Design the part that keeps a round window in the door of a plasma chamber. Datum: the window's axis and the door's front face.

- The glass, 105 mm across, lies in a pocket of 106. A soft ring on it, 102 mm in mean diameter, must be pressed down until its top is 0.2 below the door's front.
- A conductive film, 105 × 0.2, lies on that ring, flush with the door. It has to be earthed to the door through this part. The door is aluminium, hard anodised.
- The door has five M4 threads, 10 deep, on a 130 mm circle, the first straight below the axis.
- A cover plate 2 mm thick surrounds the part, with an opening of 151.
- The view through the door is 80 mm across and must stay free.
- Vacuum pulls the glass inward, away from this part.
- Users touch and see it; 100 a year.

Since the air pushes the glass inward, this part only squeezes a soft ring and makes an electrical contact. A flat ring does both.

It is turned from thick aluminium tube, 150 mm outside, which leaves 0.5 mm to the cover plate all round. The bore is 89: wider than the 80 mm view, yet it covers 8 mm of the film's rim, right over the soft ring. The back is one flat face that lies on door and film together. It stays free of anodising, because the oxide would insulate the film. A bare back alone doesn't earth the film, since the door's own hard coat insulates too: the door's front must be masked when it is anodised, from the pocket's edge out to 150 mm across, so that metal lies on metal there.

The thickness is 9 mm. Counterbores 8 wide and 4.2 deep hide M4 cap heads and leave 4.8 mm under them, so a 12 mm screw still takes hold over 7 mm. Both front edges have a 1 mm chamfer for the hand.

CAD program (CadQuery, mm):

```python
"""Viewport ring."""

import cadquery as cq

M2, M3, M4, M5, M6 = 2, 3, 4, 5, 6
CLEAR = {M2: 2.4, M3: 3.4, M4: 4.5, M5: 5.5, M6: 6.6}
CHAMFER = 1
RING_D = 150
RING_BORE = 89
RING_T = 9
RING_CIRCLE = 130
HEAD_ROOM, RING_SINK = 8, 4.2  # counterbore for an M4 cap screw


def make_sleeve(bore, d, length):
    return cq.Workplane("XY").circle(d / 2).circle(bore / 2).extrude(length)


def make_viewport_ring():
    return (
        make_sleeve(RING_BORE, RING_D, RING_T)
        .faces(">Z")
        .edges()
        .chamfer(CHAMFER)
        .faces(">Z")
        .workplane(origin=(0, 0, RING_T))
        .polarArray(RING_CIRCLE / 2, -90, 360, 5)
        .cboreHole(CLEAR[M4], HEAD_ROOM, RING_SINK)
    )


result = make_viewport_ring()
```
